The wiping layer of a washable mop pad, for a small floor robot whose drive unit turns in the middle of the pad.
- The robot's outline is 225 mm square with corners of 88 mm radius. A yarn fringe is sewn on all round and begins 2 mm inside that outline.
- The drive unit turns in a central opening of 117 mm. No loose fibre may reach it.
- Above this layer come a 3 mm sponge and a 1 mm backing, sewn to it. The whole pad is 6 mm thick from the floor.
- It presses on the floor with about 1 N when damp, holds its share of 30 g of water, and is machine-washed.
- 100,000 a year, plus spares.

With only 1 N on the floor, the fibres have to do the cleaning, so I use microfibre plush, which picks up fine dirt under light pressure and stands washing.

The sponge and backing leave 2 mm for it. The outline is the robot's, drawn in by 2 mm: 221 mm square with 86 mm corners, so its edge meets the start of the fringe.

The central hole is 128 mm. That keeps the cut edge 5.5 mm back from the opening all round, so the 2 mm pile stays away from the turning drive unit even when it spreads wet. The gap alone doesn't stop a yarn that washing pulls out of the cut edge: that can be much longer than 5.5 mm. So an overlock seam 5 mm wide binds the edge of the hole through all three layers, with its thread ends sewn in. It is sewn with the machine's knife off, so that the hole stays 128 mm; the thread round the edge takes only about 0.5 mm of the gap. The seam covers about 0.002 m² of the pile, and about 0.0275 m² is left to wipe.

The piece is flat, with one outline and one hole, so a single die cuts both in one stroke and keeps them concentric. The same shape can serve the other layers, which then align edge to edge for sewing.

CAD program (CadQuery, mm):

```python
"""Pad pile."""

import cadquery as cq

BODY, BODY_R = 225, 88
PILE_T = 2
PAD_INSET = 2
PAD_HOLE = 128  # as cut; an overlock seam 5 mm wide binds its edge through all three layers


def plan(inset, thickness):
    """The body's outline, set in by inset."""
    width = BODY - 2 * inset
    return (
        cq.Workplane("XY")
        .rect(width, width)
        .extrude(thickness)
        .edges("|Z")
        .fillet(BODY_R - inset)
    )


layer = plan(PAD_INSET, PILE_T).faces(">Z").workplane(origin=(0, 0, 0)).hole(PAD_HOLE)

result = layer
```
